Each of the 18 slots in a motor's stator needs a lining between winding and iron.

- The slot is 70 mm long and 12.5 mm deep. It widens from 7.75 mm under the tooth tips to 12.15 mm at its floor, with 0.5 mm floor corners. Its mouth, in the middle of the narrow side, is 3 mm wide.
- The lining goes in endwise before winding. A needle less than 2 mm thick then lays the wire through the mouth.
- After winding, a flat wedge 6.9 mm wide closes the mouth from inside and must overlap the lining.
- At both ends the wire crosses 5 mm above the iron, and the lining must stay below it.
- The surface path from wire to iron must be at least 3.2 mm.
- Winding class 155, with varnish; mains up to 480 V.
- Every tenth of a millimetre of thickness costs copper. 180,000 a year.

Thin film leaves the most room for copper. PPSU of 0.25 mm insulates the slot and is rated for 180 °C, above the winding's class. A flat blank is cut on a steel-rule die and creased hot at the slot's four corners, so it keeps its shape as it slides in.

The liner covers floor and flanks, then turns in under both tooth tips. These lips end 2 mm apart: the needle still passes, and the 6.9 mm wedge laps each lip by almost 2.5 mm.

At 77 mm long, it stands 3.5 mm out of each end of the stack. The surface path from wire to iron is then 3.5 mm plus the film's edge, about 3.7 mm, and 1.5 mm remains below the wire where it crosses. Through the slot's mouth the path is only about 3 mm at worst, so there the varnish must seal the lap.

The model, in OpenSCAD:

```openscad
// Slot liner. Film folded to the slot, with a lip under each tooth tip for the wedge to lap; the origin is the middle of the slot's floor, and the legs point to -x.

$fn = 96;

STACK_L = 70;
SLOTS = 18;
TOOTH_W = 8;
SLOT_TOP = 45;
SLOT_FLOOR = 57.5;
SLOT_CORNER = 0.5;
SLOT_ANGLE = 360 / SLOTS;
LINER_T = 0.25;
LINER_OUT = 3.5;  // it stands out of both ends of the stack, for creepage
LINER_L = STACK_L + 2 * LINER_OUT;
COIL_GAP = 2;
eps = 0.01;

// Between parallel teeth, at u from the axis along the slot's middle.
function slot_half_width(u) =
    u * tan(SLOT_ANGLE / 2) - TOOTH_W / 2 / cos(SLOT_ANGLE / 2);

module slot() {
    floor_w = slot_half_width(SLOT_FLOOR);
    top_w = slot_half_width(SLOT_TOP);
    depth = SLOT_FLOOR - SLOT_TOP;
    polygon([[0, -floor_w], [0, floor_w], [-depth, top_w], [-depth, -top_w]]);
}

module face(inset) {
    offset(r = SLOT_CORNER - inset)
        offset(delta = -SLOT_CORNER)
            slot();
}

module liner() {
    linear_extrude(height = LINER_L, center = true)
        difference() {
            face(0);
            face(LINER_T);
            // the mouth between the lips
            translate([SLOT_TOP - SLOT_FLOOR - eps, -COIL_GAP / 2])
                square([LINER_T + 2 * eps, COIL_GAP]);
        }
}

liner();
```
